A 12.7 mm steel plate carries a trolley's gear motor and swings by up to 1.2° to press the drive wheel on a beam. The part to design is fixed to that plate and is its only hinge. It turns in two Ø30 flanged bushes whose outer flanges are 115.1 mm apart; the plate runs against one of them, and the part must be held axially at the other. The wheel lies midway between the bushes. With the pressing spring and the motor outside them, the far bush bears 3.2 kN upright and 1.25 kN along the beam at peak pull. Yearly need: 80.

Because the plate sits outside both bushes, the pin is a cantilever from the plate. The far bush's resultant of 3.4 kN, 99 mm from the near one, bends it by 0.34 kN m, or about 130 MPa on Ø30. S355 carries that, and it welds well to the plate.

It is turned from bar against the tailstock. The root is Ø35 and 18.7 mm long: it passes through the plate and stands 6 mm out behind it for the weld. Its shoulder lies flush with the plate's running face, so both run on the bush's flange and the shoulder does not hold the plate off it.

The shank is 29.96 mm in diameter for a free fit in the bushes. A circlip groove sits 115.5 mm from the plate, which gives 0.4 mm of end play over the flanges. The pin runs on 6 mm past the groove's near edge and ends in a 1 mm chamfer, so that it enters both bushes easily.

The part in CadQuery (millimetres):

```python
"""Swing pivot."""

import math
import cadquery as cq

T10 = 9.53
T13 = 12.7
RUNNING_PLAY = 0.04
CHEEK_X = 46
PIVOT_D = 30
PIVOT_ROOT_D = 35
SWING_X = -CHEEK_X - T10 - 2  # the swing plate's inner face, on the flange of its bush

CIRCLIP = {20: (1.2, 19, 1.3, 2.6, 4), 30: (1.5, 28.6, 1.6, 3.5, 5), 47: (1.75, 49.5, 1.85, 4.4, 6.4)}


def groove(body, d, z):
    """Cuts the groove of a circlip, from z upward."""
    _, root, width, _, _ = CIRCLIP[d]
    low, high = sorted((root / 2, d / 2 + math.copysign(1, d - root)))
    return body.cut(cq.Workplane("XY", origin=(0, 0, z)).circle(high).circle(low).extrude(width))


PIVOT_GRIP = -2 * SWING_X + 0.4

r, root, end = (PIVOT_D - RUNNING_PLAY) / 2, PIVOT_ROOT_D / 2, PIVOT_GRIP + 6
pivot = (
    cq.Workplane("XY", origin=(0, 0, -T13 - 6))
    .circle(root)
    .extrude(T13 + 6)
    .faces(">Z")
    .workplane()
    .circle(r)
    .extrude(end)
    .faces(">Z")
    .edges()
    .chamfer(1)
)
pivot = groove(pivot, PIVOT_D, PIVOT_GRIP)

result = pivot
```
